Four M2 screws fasten a display module from outside a robot's sloping front. Nobody can hold nuts behind it, so this part must provide the threads and keep the module in place until the screws are in.

Datum: display centre on the module's back face; x across, y up the slope, depth measured inward.

- Screws at (±13.2, ±11.5) mm, reaching 3.5 mm past the back face.
- Two facing grooves, 36.4 mm across their floors and 7 mm wide in depth, run from a stop at y −15 up to y 6. The part slides in from above.
- On the module's back, at the centre, is a socket 13.2 mm wide, 5 mm high and 4.2 mm deep. Its plug is pushed on later from above, by finger, and the 2.4 mm lead leaves upward.
- Only screw tension loads it. Indoor use, 20 a year.

The part has to slide past a socket, leave room for a finger and still line up four threads. That gives a U, 36 × 30 × 6.6 mm, with 0.2 mm of play a side in the grooves. When it rests on the stop, its holes match the screws.

The two legs are 8 mm wide and leave 20 mm between them for the socket and a finger. A bridge 6 mm high joins them at the lower end, from y −15 to −9. It is only 2 mm thick and lies at the back, which leaves a 4.6 mm deep passage: on the way down the bridge clears the 4.2 mm deep socket by 0.4 mm.

At the top, the same bridge would keep the finger out. It would start at y 9, and the plug, which stands 2 mm above its socket, ends at y 4.5 when home: that would leave 4.5 mm, where a fingertip needs about 15. At the lower end it leaves the top open for the finger, the plug and its lead.

Each hole takes a knurled M2 insert, 4 mm long, melted in from the display's side. The screws then draw the inserts against the module's back, which keeps them from pulling out.

It is printed in PETG on its back, with the insert mouths upward. The lower end has 0.8 mm chamfers to find the grooves.

CAD program (build123d, mm):

```python
"""Display frame. Slides down two grooves behind the display and keeps it in place; at the bottom its four inserts line up with the screws. The origin is the display's centre on the module's back face; z points outward, so depth runs toward -z"""

from build123d import *

SIDES = (-1, 1)
DOWN = (Align.CENTER, Align.CENTER, Align.MAX)
LEAD_IN = 0.4
WALL = 2
DISPLAY_HOLES = (26.4, 23)
FRAME, FRAME_LEG, FRAME_BRIDGE = (36, 30, 6.6), 8, 6  # the frame behind the display
INSERT_D = 3
DISPLAY_SCREWS = [(i * DISPLAY_HOLES[0] / 2, k * DISPLAY_HOLES[1] / 2) for k in SIDES for i in SIDES]

width, height, thickness = FRAME
with BuildPart() as frame:
    Box(*FRAME, align=DOWN)
    chamfer(frame.faces().sort_by(Axis.Y)[0].edges(), 2 * LEAD_IN)
    with Locations((0, FRAME_BRIDGE, 0)):  # two legs, either side of the display's socket, open at the top for a finger
        Box(width - 2 * FRAME_LEG, height, thickness, align=DOWN, mode=Mode.SUBTRACT)
    Box(width - 2 * FRAME_LEG, height, thickness - WALL, align=DOWN, mode=Mode.SUBTRACT)  # the bridge passes behind the socket on the way down
    with Locations(*DISPLAY_SCREWS):
        CounterSinkHole(INSERT_D / 2, INSERT_D / 2 + 0.3, thickness, counter_sink_angle=90)

result = frame.part
```
